- The moving half of a servo joint in a crawler's leg. It turns about the servo's output and carries the next part of the leg.
- Datum: output axis along z, with z = 0 at the middle of the servo; x points to the carried part.
- Horn: 24 mm disc with its outer face at z = -24.5, four pilot holes on a 16.6 mm circle, and an M3 centre screw with a 5.7 mm head.
- Idler: ball bearing 8 mm outside, its 9.5 mm flange resting at z = 26.5.
- Carried part meets a face at x = 26.5. It is either a cradle with M2.5 studs at y = ±6, z = ±5, or a rail with M3 screws at y = ±5, z = 14.5.
- The servo's fixed cradle inside reaches 21.1 mm from the axis toward the carried part, and up to z = 22.4.
- Loads: 0.65 N m about the axis in use, 2.4 N m stalled, 0.62 N m across it.
- Quantity: eight a year.

Both ends of the joint must share one axis, so horn and idler sit in the two legs of a single folded piece. The legs are 49 mm apart inside, and the 0.62 N m across the axis becomes about 13 N on each.

It is 2 mm 5052-H32, laser-cut, folded and black anodised. After folding, both legs are reamed in line to 7.99 mm. That is a light press for the 8 mm bearing, with a 0.3 mm lead-in, and on the other leg it lets the horn's centre screw through.

The legs are 25 mm wide with round ends, which just covers the 24 mm horn. Four 2.4 mm holes in the horn's leg take its screws, and each screw carries 2.4 N m / (4 × 8.3 mm) = 72 N at stall. The web's inner face is 24.5 mm from the axis and clears the cradle by 3.4 mm. The web has both hole patterns, so one bracket suits either joint.

The model, in CadQuery:

```python
"""U-bracket."""

import cadquery as cq

RIGHT, LEFT = -1, 1
SIDES = (RIGHT, LEFT)
M25_CLEAR = 2.7
M3_CLEAR = 3.2
EDGE_BREAK = 0.3
HORN_PCD = 16.6
SHEET_T, SHEET_R = 2, 2
BRACKET_W, BRACKET_HALF, BRACKET_REACH, HORN_HOLE = 25, 26.5, 26.5, 2.4
STUD_X, STUD_Z = (3, 13), 6
IDLER_D = 8
IDLER_SEAT = 7.99
RAIL_Z = 14.5
RAIL_SCREW_Y = 5
WEB_STUD_HOLES = [(a * STUD_Z, b * (STUD_X[1] - STUD_X[0]) / 2) for a in SIDES for b in SIDES]
WEB_RAIL_HOLES = [(a * RAIL_SCREW_Y, b * RAIL_Z) for a in SIDES for b in SIDES]

inside = (
    cq.Workplane("XY")
    .box(2 * (BRACKET_REACH - SHEET_T), BRACKET_W, 2 * (BRACKET_HALF - SHEET_T))
    .edges("|Y")
    .fillet(SHEET_R)
)

bracket = (
    cq.Workplane("XY")
    .moveTo(0, -BRACKET_W / 2)
    .lineTo(BRACKET_REACH, -BRACKET_W / 2)
    .lineTo(BRACKET_REACH, BRACKET_W / 2)
    .lineTo(0, BRACKET_W / 2)
    .threePointArc((-BRACKET_W / 2, 0), (0, -BRACKET_W / 2))
    .close()
    .extrude(BRACKET_HALF, both=True)
    .edges(">X and |Y")
    .fillet(SHEET_R + SHEET_T)
    .cut(inside)
)

bracket = (
    bracket.faces(">Z")
    .workplane(origin=(0, 0, 0))
    .cskHole(IDLER_SEAT, IDLER_SEAT + 2 * EDGE_BREAK, 90)  # reamed for a light press
    .faces(">Z")
    .workplane(origin=(0, 0, 0))
    .polarArray(HORN_PCD / 2, 0, 360, 4)
    .hole(HORN_HOLE)
)

bracket = (
    bracket.faces(">X")
    .workplane(origin=(0, 0, 0))
    .hole(IDLER_D, SHEET_T)
    .faces(">X")
    .workplane(origin=(0, 0, 0))
    .pushPoints(WEB_STUD_HOLES)
    .hole(M25_CLEAR, SHEET_T)
    .faces(">X")
    .workplane(origin=(0, 0, 0))
    .pushPoints(WEB_RAIL_HOLES)
    .hole(M3_CLEAR, SHEET_T)
)

result = bracket
```
